Three toothed belt wheels in each machine need a fixed axle, which makes 1,800 a year. Measure from the face of the metal wall that the axle stands on. The belt's middle must run 5.5 mm out from it. The wheel is bought: 8.5 mm wide, belt in its middle, on two ball bearings whose inner rings have a 5 mm bore, are 7.2 mm across outside and together fill the width.

An M3 screw passes through wall and axle, with a 7 mm washer at the far end. In the wall it runs in a slot 3.2 mm wide, and the whole set is slid along to tension the belt, then locked. Both belt runs together pull sideways with up to 40 N. Only the inner rings may touch anything fixed. The air can be damp.

The screw has to lock the axle hard to a slotted wall without squeezing the bearings. A stepped sleeve round the screw does both, turned complete from 303 stainless bar.

Its collar is 5.5 - 8.5 / 2 = 1.25 mm thick, which puts the belt's middle at 5.5 mm. At 7 mm across it bridges the 3.2 mm slot with 1.9 mm on each side, and serves as the shoulder for the inner ring.

The axle is 4.97 mm, an easy fit in the 5 mm rings, with a 3.2 mm bore for the screw. Beyond the collar it is 8.6 mm long, 0.1 mm more than the wheel. The washer therefore clamps on the sleeve's end, and the bearings keep that 0.1 mm of play.

The 40 N act 4.25 mm from the shoulder: 170 N mm on a section modulus of 10 mm³ gives 17 MPa, even without help from the screw.

CAD program (CadQuery, mm):

```python
"""Idler sleeve. The idler's axle; its collar is clamped to the slotted wall."""

import cadquery as cq

BELT_OFF_WALL, IDLER_L, SLEEVE_D, SLEEVE_COLLAR_D = 5.5, 8.5, 5, 7
SLEEVE_COLLAR = BELT_OFF_WALL - IDLER_L / 2
SLEEVE_L = SLEEVE_COLLAR + IDLER_L + 0.1

SLEEVE_FIT, SLEEVE_BORE = SLEEVE_D - 0.03, 3.2

sleeve = (
    cq.Workplane("XY")
    .circle(SLEEVE_FIT / 2)
    .extrude(SLEEVE_L)
    .faces(">Z")
    .chamfer(0.3)
    .union(cq.Workplane("XY").circle(SLEEVE_COLLAR_D / 2).extrude(SLEEVE_COLLAR))
    .cut(cq.Workplane("XY").circle(SLEEVE_BORE / 2).extrude(SLEEVE_L))
)

result = sleeve
```
